- Last body of a robot arm: it carries tool flange, guiding handle and tool socket. One per arm, 200 a year.
- Datum: front face of the last joint's torque disc, on the axis; forwards is plus.
- Disc: 80 mm across, eight M3 on a 74 mm circle, the first at 22.5°, and a 3 mm dowel on it at 0°. It may be touched only outside 65 mm diameter. The 86 mm outside starts at -23.5.
- Tool flange: 58 mm spigot from +19.5 to +23.5, 63 mm outside, four M4 on a 48 mm circle at 30°, 150°, 210° and 330°, driven from within.
- Socket at 90°: M8 x 1, 37.3 mm from the axis, face at +9.5, for an 11 mm plug.
- Handle at 270°: two M4 x 16, 16 mm apart, at +4.5, heads seated 49 mm out; leads enter at +11.5.
- Inside: a 38 mm circuit board on two M3, 28 mm apart, at 0° and 180°.
- Zeroing marks at 0°: a slot 13 x 4 mm, 1.5 mm deep, with its middle at -3.5, and a 2 mm dot at -19.5, which lines up with the dot on the link before it when the joint stands at zero.
- 40 N m peak, 3 kg payload. It hangs about 1 m from the shoulder, so grams count.

At 1 m from the shoulder, every 100 g costs about 1 N m there. That settles aluminium 6061-T6 and a body hollowed wherever no screw needs metal.

It is round, so it is turned from bar and then milled. The joint's eight M3 screws pull about 2.3 kN each at 1.4 N m. Friction holds 8 x 2333 x 0.15 x 0.037 = 104 N m, against a peak of 40. Between their threads lie five bays, which leave 3.5 mm of outer wall. The places at dowel, socket and handle stay solid; at the handle the wall is 10 mm, for the M4 threads.

A 4 mm floor carries the flange and the board, with two windows cut in it. Behind the socket some metal stays inside 65 mm diameter; it is relieved by 1 mm, so only the disc's rim bears.

The socket stands in a notch 22 mm wide, where the plug clears the flange by 0.3 mm. A 6 mm radius rounds the front edge.

CAD program (FreeCAD, mm):

```python
"""Tool barrel. z runs forwards; the brief's datum, the torque disc's front face, lies at z = 33.5."""

import math
import FreeCAD as App
import Part
from FreeCAD import Vector

PITCH = {2: 0.4, 3: 0.5, 4: 0.7, 5: 0.8, 6: 1, 8: 1, 12: 1.5}  # M8 and M12 are fine threads
CLEAR = {2: 2.4, 3: 3.4, 4: 4.5, 5: 5.5, 8: 9}
EDGE = 0.4
DOWEL = 3
DOWEL_DEPTH = 5
WEB = 2
RIB = 7

SKIN, RING, REACH, ROLLER_WIDTH, SENSOR_THICK = 43, 10, 2, 10, 7
RIM_COUNT, BAY_CORNER = 8, 3.4
SKIRT, RIM_SCREWS = SKIN - 3, SKIN - 6
SENSOR_FRONT = RING + REACH + ROLLER_WIDTH + 4.5 + SENSOR_THICK
RIM_THREAD = 7
RIM_BAY = 11.5
RIM_BAY_CORNER = 5.4
MARK_LENGTH, MARK_WIDTH, MARK_DEPTH, MARK_AT = 13, 4, 1.5, 30  # the zeroing slot
DOT, DOT_DEPTH, DOT_FROM_RING = 2, 0.6, 4  # the zeroing dot, and its distance from the barrel's rear end
TOOL_LENGTH, TOOL_ROUND, TOOL_WALL, TOOL_ROOM = 53, 6, 4, 28.5
FLANGE_Z = RING + TOOL_LENGTH
FLANGE_THICK = 6
FLANGE_SUNK = 4
FLANGE_SPIGOT = 29
FLANGE_SCREWS, FLANGE_SCREW_ANGLES = 24, (30, 150, 210, 330)  # from inside
TOOL_FRONT = FLANGE_Z - FLANGE_THICK
TOOL_FLOOR = TOOL_FRONT - FLANGE_SUNK - TOOL_WALL
SEAT_INSIDE, SEAT_RELIEF = RIM_SCREWS - 4.5, 1  # the barrel bears on the torque sensor's rim only
TOOL_BAYS, TOOL_SOLID, FLOOR_WINDOW = 39.5, (90, 270), (9, 25, 120, 12)  # its bays' outer radius; none at socket and handle; its floor's windows: radii, pitch and rib
TOOL_BAY_FLOOR = TOOL_FRONT - FLANGE_SUNK - WEB
NOTCH_WIDTH, NOTCH_BACK, NOTCH_FLOOR, TOOL_SOCKET = 22, 30.6, 43, 37.3  # an M8 plug of up to 11 across passes the flange
TOOL_BOARD_SCREWS = 14
HANDLE_SCREW_X = 8
HANDLE_SCREW_Z = 38
HANDLE_SEAT = 49
HANDLE_LEAD_Z = 45
HANDLE_HOLE = 7
LEAD_WAY, LEAD_WAY_END, TOOL_SOCKET_THREAD = 4, 36.5, 6

X, Y, Z = Vector(1, 0, 0), Vector(0, 1, 0), Vector(0, 0, 1)


def circle_of(radius, count, start=0):
    """Places on a screw circle."""
    return [polar(radius, start + 360 * i / count) for i in range(count)]


def polar(radius, angle):
    return radius * math.cos(math.radians(angle)), radius * math.sin(math.radians(angle))


def corners(profile):
    """A turned profile's points (radius, z); a third number chamfers that corner."""
    points = []
    for before, point, after in zip([profile[-1], *profile], profile, [*profile[1:], profile[0]]):
        here = Vector(point[0], 0, point[1])
        if len(point) > 2:
            for other in (before, after):
                side = Vector(other[0], 0, other[1]) - here
                points.append(here + side.normalize() * point[2])
        else:
            points.append(here)
    return points


def section(profile):
    """A half section, to revolve about z."""
    points = corners(profile)
    return Part.Face(Part.makePolygon(points + [points[0]]))


def rod(diameter, start, end):
    """A round cutter between two points."""
    return Part.makeCylinder(diameter / 2, (end - start).Length, start, end - start)


def drill_depth(size, depth):
    return depth + 1.6 * PITCH[size]


def tapped(size, depth, mouth, way):
    """A blind thread from its mouth, with its tap drill."""
    thread = rod(size, mouth - way * 0.3, mouth + way * depth)
    return thread.fuse(rod(size - PITCH[size], mouth, mouth + way * drill_depth(size, depth)))


def prism(curves, way):
    """A closed outline, extruded."""
    return Part.Face(Part.Wire([curve.toShape() for curve in curves])).extrude(way)


def round_upright(shape, radius):
    """Rounds a prism's edges along z."""
    return shape.makeFillet(radius, [e for e in shape.Edges if e.BoundBox.ZLength > 1])


def slot(start, end, width, way):
    """A slot between the centres of its round ends."""
    tip = (end - start).normalize() * (width / 2)
    side = (end - start).cross(way).normalize() * (width / 2)
    return prism([Part.LineSegment(start + side, end + side),
                  Part.Arc(end + side, end + tip, end - side),
                  Part.LineSegment(end - side, start - side),
                  Part.Arc(start - side, start - tip, start + side)], way)


def bays(inside, outside, pitch, angles, rib, corner, bottom, top):
    """Pockets in a ring, one at each angle, between ribs that lie a pitch apart."""
    inner_angle = pitch / 2 - math.degrees(math.asin(rib / 2 / inside))
    outer_angle = pitch / 2 - math.degrees(math.asin(rib / 2 / outside))
    a, b = Vector(*polar(inside, -inner_angle), bottom), Vector(*polar(outside, -outer_angle), bottom)
    c, d = Vector(*polar(outside, outer_angle), bottom), Vector(*polar(inside, inner_angle), bottom)
    bay = prism([Part.LineSegment(a, b),
                 Part.Arc(b, Vector(outside, 0, bottom), c),
                 Part.LineSegment(c, d),
                 Part.Arc(d, Vector(inside, 0, bottom), a)], Z * (top - bottom))
    bay = round_upright(bay, corner)
    return [bay.rotated(Vector(0, 0, 0), Z, angle) for angle in angles]


def rim_bays(outside, *solid):
    """The bays between the screws of a small torque sensor; none at its dowel, nor at the angles that stay solid."""
    pitch = 360 // RIM_COUNT
    angles = [angle for angle in range(pitch, 360, pitch) if angle not in solid]
    return bays(outside - RIM_BAY, outside, pitch, angles, RIB, RIM_BAY_CORNER, SENSOR_FRONT, TOOL_BAY_FLOOR)


def sensor_holes():
    holes = [tapped(3, RIM_THREAD, Vector(x, y, SENSOR_FRONT), Z) for x, y in circle_of(RIM_SCREWS, RIM_COUNT, 180 / RIM_COUNT)]
    dowel = Vector(RIM_SCREWS, 0, SENSOR_FRONT)
    return holes + [rod(DOWEL, dowel, dowel + Z * DOWEL_DEPTH)]


def zero_slot():
    floor = Vector(SKIN - MARK_DEPTH, 0, MARK_AT)
    half = Z * ((MARK_LENGTH - MARK_WIDTH) / 2)
    return slot(floor - half, floor + half, MARK_WIDTH, X * (2 * MARK_DEPTH))


def tool_barrel_profile():
    seat = TOOL_FRONT - FLANGE_SUNK
    return [(FLANGE_SPIGOT, TOOL_FRONT, EDGE), (SKIN, TOOL_FRONT), (SKIN, RING, 0.3), (SKIRT, RING, 0.5), (SKIRT, SENSOR_FRONT),
            (SEAT_INSIDE, SENSOR_FRONT), (SEAT_INSIDE, SENSOR_FRONT + SEAT_RELIEF), (TOOL_ROOM, SENSOR_FRONT + SEAT_RELIEF),
            (TOOL_ROOM, TOOL_FLOOR), (6, TOOL_FLOOR), (6, seat), (FLANGE_SPIGOT, seat)]


def flange_screws():
    return [polar(FLANGE_SCREWS, angle) for angle in FLANGE_SCREW_ANGLES]


def tool_board_screws():
    return circle_of(TOOL_BOARD_SCREWS, 2)


def floor_holes(places, diameter):
    return [rod(diameter, Vector(x, y, TOOL_FLOOR), Vector(x, y, TOOL_FLOOR + TOOL_WALL)) for x, y in places]


def handle_screws():
    return [rod(4, Vector(x, -HANDLE_SEAT, HANDLE_SCREW_Z), Vector(x, 3 - TOOL_ROOM, HANDLE_SCREW_Z))
            for x in (-HANDLE_SCREW_X, HANDLE_SCREW_X)]


def socket_notch():
    notch = Part.makeBox(NOTCH_WIDTH, 20, TOOL_LENGTH, Vector(-NOTCH_WIDTH / 2, NOTCH_BACK, NOTCH_FLOOR))
    return round_upright(notch, 3.5)


def tool_room():
    """The barrel's room is milled wider, but for a flat behind the socket's notch"""
    radius, flat = SEAT_INSIDE + 0.5, TOOL_ROOM - 0.5
    x = math.sqrt(radius ** 2 - flat ** 2)
    left, right = Vector(-x, flat, SENSOR_FRONT), Vector(x, flat, SENSOR_FRONT)
    room = prism([Part.Arc(left, Vector(0, -radius, SENSOR_FRONT), right), Part.LineSegment(right, left)],
                 Z * (TOOL_FLOOR - SENSOR_FRONT))
    return round_upright(room, RIM_BAY_CORNER)


def floor_windows():
    inside, outside, pitch, rib = FLOOR_WINDOW
    return bays(inside, outside, pitch, TOOL_SOLID, rib, BAY_CORNER, TOOL_FLOOR, TOOL_FLOOR + TOOL_WALL)


body = section(tool_barrel_profile()).revolve(Vector(0, 0, 0), Z, 360)
front_edge = [e for e in body.Edges if isinstance(e.Curve, Part.Circle)
              and abs(e.Curve.Radius - SKIN) < 0.01 and abs(e.Curve.Center.z - TOOL_FRONT) < 0.01]
body = body.makeFillet(TOOL_ROUND, front_edge)

cutters = [tool_room()]
cutters += rim_bays(TOOL_BAYS, *TOOL_SOLID)
cutters += floor_windows()
cutters.append(socket_notch())
cutters.append(tapped(8, TOOL_SOCKET_THREAD, Vector(0, TOOL_SOCKET, NOTCH_FLOOR), -Z))
# a way for the socket's lead
lead_way_start = 2 * (TOOL_ROOM + 1) - LEAD_WAY_END
cutters.append(slot(Vector(0, lead_way_start, SENSOR_FRONT), Vector(0, LEAD_WAY_END, SENSOR_FRONT), 5, Z * LEAD_WAY))
cutters += sensor_holes()
cutters += floor_holes(flange_screws(), CLEAR[4])
cutters += floor_holes(tool_board_screws(), 3)
cutters += handle_screws()
cutters.append(rod(HANDLE_HOLE, Vector(0, -SKIN - 1, HANDLE_LEAD_Z), Vector(0, 1 - TOOL_ROOM, HANDLE_LEAD_Z)))
cutters.append(zero_slot())
cutters.append(rod(DOT, Vector(SKIN - DOT_DEPTH, 0, RING + DOT_FROM_RING), Vector(SKIN + 1, 0, RING + DOT_FROM_RING)))

for cutter in cutters:
    body = body.cut(cutter)

result = body.removeSplitter()
Part.show(result)
```
